Please design the piston for a double-acting air cylinder of 32.0 mm bore. Measure from its rear face, which comes to rest on a flat 20 mm boss.

At the front it carries a 10 mm steel rod with an M5 thread in its end, held by a countersunk M5 × 16 screw from the rear. The rod must sit true to the bore. A 5.5 × 1 O-ring has to keep air from leaking along the screw. The bought two-way seal is 32 × 24 × 3. A bought urethane ring, 28 × 20 × 3, cushions the front end of the stroke and must not fall off.

The chamber is 34 mm long and the stroke is 23.5, so piston and cushion together have 10.5 mm. At 7 bar the piston pushes with 563 N and pulls with 508 N. Yearly need: 1,000.

Length is what is scarce: 10.5 mm for seal, rod joint and cushion. The rod's socket therefore goes inside the spigot that carries the cushion. The skirt is 7.3 mm long and the spigot 2, so the 3 mm urethane ring stands 1 mm proud and lands first. In all that takes 10.3 mm.

The socket is 10.03 across and 5 deep, which centres the rod. A 7.7 mm recess in its floor takes the O-ring. The screw's countersink, 11.6 wide, lets the head lie below the rear face, clear of the boss.

The seal groove is 24 in diameter and 3.25 wide, with a land of about 2 mm on each side. The skirt runs at 31.8, so that the seal and not the metal touches the bore. The spigot widens from 20.0 to 20.7 toward its end and keeps the cushion on.

Turned 6061 carries these loads easily, and one chucking cuts socket, groove and skirt true to each other.

CAD program (CadQuery, mm):

```python
"""Piston. z = 0 is the rear face; the rod's socket lies in the undercut spigot that keeps the shock pad."""

import cadquery as cq

LEAD_IN = 0.4
ROD_D = 10.0
PISTON_D = 31.8
SKIRT_L = 7.3
PISTON_GROOVE_D = 24.0
PISTON_GROOVE_W = 3.25
SOCKET_DEPTH, PISTON_SINK_D = 5.0, 11.6  # the countersink takes an ISO 10642 M5 head 0.2 under the face
ROD_RING_ROOM_D = 7.7
ROD_RING_ROOM_T = 0.75
SHOCK_IN_D = 20.0
SPIGOT_L = 2.0
SHOCK_LIP = 0.35
PIN_PLAY = 0.03
PISTON_L = SKIRT_L + SPIGOT_L


def half_section(points):
    """The profile (radius, z) that a turned piece is revolved from."""
    return cq.Workplane("XZ").polyline(points).close()


groove = (
    cq.Workplane("XY")
    .workplane(offset=SKIRT_L / 2)
    .circle(PISTON_D / 2)
    .circle(PISTON_GROOVE_D / 2)
    .extrude(PISTON_GROOVE_W / 2, both=True)
)

root, lip = SHOCK_IN_D / 2, SHOCK_IN_D / 2 + SHOCK_LIP
spigot = half_section(
    [(0, SKIRT_L), (root, SKIRT_L), (lip, PISTON_L - LEAD_IN), (lip - LEAD_IN, PISTON_L), (0, PISTON_L)]
).revolve(360, (0, 0, 0), (0, 1, 0))

piston = (
    cq.Workplane("XY")
    .circle(PISTON_D / 2)
    .extrude(SKIRT_L)
    .edges("%CIRCLE")
    .chamfer(LEAD_IN)
    .cut(groove)
    .union(spigot)
    .faces(">Z")
    .workplane(origin=(0, 0, 0))
    .cskHole(ROD_D + PIN_PLAY, ROD_D + PIN_PLAY + 2 * 0.3, 90, depth=SOCKET_DEPTH)
    .faces(">Z")
    .workplane(origin=(0, 0, 0))
    .hole(ROD_RING_ROOM_D, SOCKET_DEPTH + ROD_RING_ROOM_T)
    .faces("<Z")
    .workplane(origin=(0, 0, 0))
    .cskHole(5.5, PISTON_SINK_D, 90)
)

result = piston
```
